The first link of a prosthetic finger is two steel plates, 1.5 mm thick and 4.3 mm apart, that need a cover to give them a finger's shape. Sizes are from the knuckle pin. The drive's housing reaches 7 mm ahead. The cap over it reaches 7.6 mm, and from 3 mm above the pin it slants on to 10.2 mm ahead at 7.6 mm above, with a 5 mm radius filling the corner where the slant begins. The middle joint, on a 3 mm pin 16 mm long under its head, is 39 mm ahead; there the fingertip's round shield, 5.5 mm in radius and 7.6 mm wide, turns 101 degrees toward the palm.

Beside the plates, a link and a 10 mm cross pin, pressed into the fingertip's lever, reach 5.3 mm to one side and 4.7 to the other. A spring and the stay pin that it bears on reach 6.3 mm to that other side, within 13 mm of the knuckle. The plates' palm edges lie 5.5 mm below the pin, and a 15 x 16 mm rubber pad is bonded on in that plane, with a key that reaches 1.5 mm up between the plates. Neighbouring fingers stand 19.2 mm apart. It sees sweat, knocks, 38 N under the middle joint and, when 35 kg hang from the four hooked fingers, 86 N on its pad. We need 1,000 a year.

The plates carry the finger, so the cover can be nylon. Its cross holes for the joint pin would need slides in a mould, which 1,000 a year hardly repay; it is sintered from PA12 powder.

It is a channel, open toward the palm, that drops over the plates from the back. A 4 mm rib between them gives the glue its faces, with 0.15 mm a side. The two faces come to some 200 mm², so even all of the pad's 86 N would put only 0.4 MPa on the glue. The channel's walls stand 0.3 mm off the ends of the cross pin and so keep it in place. Near the knuckle one side is hollowed to 6.6 mm for the spring.

It starts 8.1 mm ahead of the knuckle, slants forward along the housing's cap with about 0.4 mm of gap at the closest, and is 18 mm wide at most, inside the 19.2 mm spacing.

Round the middle joint a hood 1.3 mm thick, and 1 mm under its two notches, covers the fingertip's shield with 0.4 mm of gap and is open below, so that the tip can curl. The cheeks there are 2.4 and 3 mm thick at their thinnest, with 3.3 mm holes for the pin.

The model, in FreeCAD:

```python
"""Phalanx shell. A channel that drops over the side plates, with a hood round the middle joint; its walls keep the cross pin in."""

import math
import FreeCAD as App
import Part
from FreeCAD import Vector

GROOVE_W = 1.2
PHALANX = 39
PHALANX_ROWS = ((7, -9, 9, -14, 8.8, (3.6, 6), -1), (22, -8.4, 8.4, -14, 8.2, (2.7, 6), -1),
                (37, -8.1, 8.1, -14, 7.5, (3, 6), -1), (48, -8.1, 8.1, -14, 7.5, (3, 6), -1))
PHALANX_ROOT, PHALANX_FLOOR, CHANNEL, HOOD, BARREL_R, HOOD_R = 8.1, -5.5, 5, 4.1, 7.2, 5.9
HOOD_GROOVE = (30.5, 6.9)
HOOD_NOTCHES = (35, 3)
PAD_TO = 25.5
PAD_KEY = 1.5
HOUSING_W = 16
SLOT_SIDES = (-5.4, 6.4)
PIN_D = 3
PIN_HEAD = 4
SIDE_PLAY = 0.1
PLATE_Y = 2.15
PLATE_HEAD = 6.6
LINK_Y = SLOT_SIDES[0] + SIDE_PLAY
SPRING_ROOM = (13.5, 6.6)  # x and y to which the phalanx is hollowed for spring and stay pin
PRINT_PLAY = 0.15


def side(corners, y0, y1):
    """An outline in x and z, from y0 to y1."""
    points = [Vector(x, y0, z) for x, z in corners]
    return Part.Face(Part.makePolygon(points + points[:1])).extrude(Vector(0, y1 - y0, 0))


def block(x0, x1, y0, y1, z0, z1):
    return Part.makeBox(x1 - x0, y1 - y0, z1 - z0, Vector(x0, y0, z0))


def rod_y(d, x, z, y0, y1):
    return Part.makeCylinder(d / 2, y1 - y0, Vector(x, y0, z), Vector(0, 1, 0))


def rod_z(d, x, y, z0, z1):
    return Part.makeCylinder(d / 2, z1 - z0, Vector(x, y, z0))


def barrel(r, y):
    """A cylinder about the middle joint, from -y to y, with its seam towards the root."""
    return rod_y(2 * r, PHALANX, 0, -y, y).rotated(Vector(PHALANX, 0, 0), Vector(0, 1, 0), -90)


def spline(points, first, last):
    """A cubic spline through points at parameters 0, 1, 2..., with the given end derivatives."""
    n = len(points) - 1
    c, d = [0], [first]
    for i in range(1, n):
        k = 1 / (4 - c[-1])
        d.append(((points[i + 1] - points[i - 1]) * 3 - d[-1]) * k)
        c.append(k)
    slopes = [last]
    for i in range(n - 1, -1, -1):
        slopes.append(d[i] - slopes[-1] * c[i])
    slopes = slopes[::-1]
    after = [p + m * (1 / 3) for p, m in zip(points, slopes)]
    before = [p - m * (1 / 3) for p, m in zip(points, slopes)]
    poles = [points[0], after[0], *(after[i] * 2 - before[i + 1] for i in range(1, n)), before[n], points[n]]
    curve = Part.BSplineCurve()
    curve.buildFromPolesMultsKnots(poles, [4] + [1] * (n - 1) + [4], [float(k) for k in range(n + 1)], False, 3)
    return curve.toShape()


def section(x, y0, y1, z0, z1, n, mid):
    """The outline across X at x: y0 to y1 wide at height mid, z0 to z1 high, as full as n (above, below)."""
    y, half, edges = (y0 + y1) / 2, (y1 - y0) / 2, []
    for high, power in zip((z1 - mid, z0 - mid), n):
        turns = [k * math.pi / 400 for k in range(401)]
        rise = [abs(math.sin(t)) ** (2 / power) if 0 < k < 400 else 0 for k, t in enumerate(turns)]
        fine = [Vector(x, y + half * math.copysign(abs(math.cos(t)) ** (2 / power), math.cos(t)), mid + high * r) for t, r in zip(turns, rise)]
        run = [0]
        for a, b in zip(fine, fine[1:]):
            run.append(run[-1] + (b - a).Length)
        points = [fine[0]]
        for k in range(1, 12):
            s = run[-1] * k / 12
            i = sum(r <= s for r in run) - 1
            points.append(fine[i] + (fine[i + 1] - fine[i]) * ((s - run[i]) / (run[i + 1] - run[i])))
        points.append(fine[-1])
        way = Vector(0, 0, math.copysign(run[-1] / 12, high))
        edges.append(spline(points, way, way * -1))
    return Part.Wire(edges)


def even(rows, count):
    """Rows at even steps, on curves that pass through the given ones and never overshoot them."""
    flat = [(*r[:5], *r[5], r[6]) for r in rows]
    steps = [math.hypot(b[0] - a[0], max(abs(v - u) for u, v in zip(a[1:5], b[1:5]))) for a, b in zip(flat, flat[1:])]
    rates = [[(v - u) / h for u, v in zip(a, b)] for a, b, h in zip(flat, flat[1:], steps)]
    slopes = [rates[0], *([2 * p * q / (p + q) if p * q > 0 else 0 for p, q in zip(a, b)] for a, b in zip(rates, rates[1:])), rates[-1]]
    out = []
    for i in range(count):
        s, k = i * sum(steps) / (count - 1), 0
        while k < len(steps) - 1 and s > steps[k]:
            s, k = s - steps[k], k + 1
        t, h = s / steps[k], steps[k]
        r = [(1 + 2 * t) * (1 - t) ** 2 * a + t * (1 - t) ** 2 * h * p + t * t * (3 - 2 * t) * b + t * t * (t - 1) * h * q
             for a, b, p, q in zip(flat[k], flat[k + 1], slopes[k], slopes[k + 1])]
        out.append((*r[:5], (r[5], r[6]), r[7]))
    return out


def body(rows, count=20):
    """A smooth solid along X through rows."""
    return Part.makeLoft([section(*r) for r in even(rows, count)], True, False, False, 8)


channel = ((0, -12), (PHALANX + 9, -12), (PHALANX + 9, -0.6), (PHALANX + 3, -0.6), (0, 8.2))
shell = side(((PHALANX_ROOT, PHALANX_FLOOR), (PHALANX, PHALANX_FLOOR), (PHALANX, BARREL_R - 0.1), (PHALANX - 8, 10), (12.3, 10), (PHALANX_ROOT, 2.8)), -12, 12)
shell = shell.fuse(barrel(BARREL_R, 12)).removeSplitter()
shell = shell.common(body(PHALANX_ROWS))
shell = shell.cut(side(channel, LINK_Y - 0.3, CHANNEL))
shell = shell.cut(side(channel, 0, SPRING_ROOM[1]).common(block(0, SPRING_ROOM[0], 0, 12, -12, 12)))
shell = shell.cut(side(((0, -2), (PHALANX + 12, -2), (PHALANX + 12, 10), (PHALANX, 0), (PHALANX, 4.6), (15, PLATE_HEAD), (0, PLATE_HEAD)), -HOOD, HOOD))
shell = shell.cut(barrel(HOOD_R, HOOD))
# rib that the side plates are bonded to
shell = shell.fuse(block(14, PAD_TO, PRINT_PLAY - PLATE_Y, PLATE_Y - PRINT_PLAY, PHALANX_FLOOR + PAD_KEY, PLATE_HEAD + 0.3)).removeSplitter()
shell = shell.cut(rod_y(PIN_D + 2 * PRINT_PLAY, PHALANX, 0, -12, 12))
for y0, y1 in ((HOUSING_W / 2, 12), (-12, -HOUSING_W / 2)):
    shell = shell.cut(rod_y(PIN_HEAD + 0.4, PHALANX, 0, y0, y1))
# a groove across the back, and two notches, where the hood begins
x, floor = HOOD_GROOVE
shell = shell.cut(block(x, x + GROOVE_W, -12, 12, floor, 12))
for s in (1, -1):
    shell = shell.cut(rod_z(2.4, HOOD_NOTCHES[0], s * HOOD_NOTCHES[1], floor - 0.6, 12))

result = shell.removeSplitter()
Part.show(result)
```
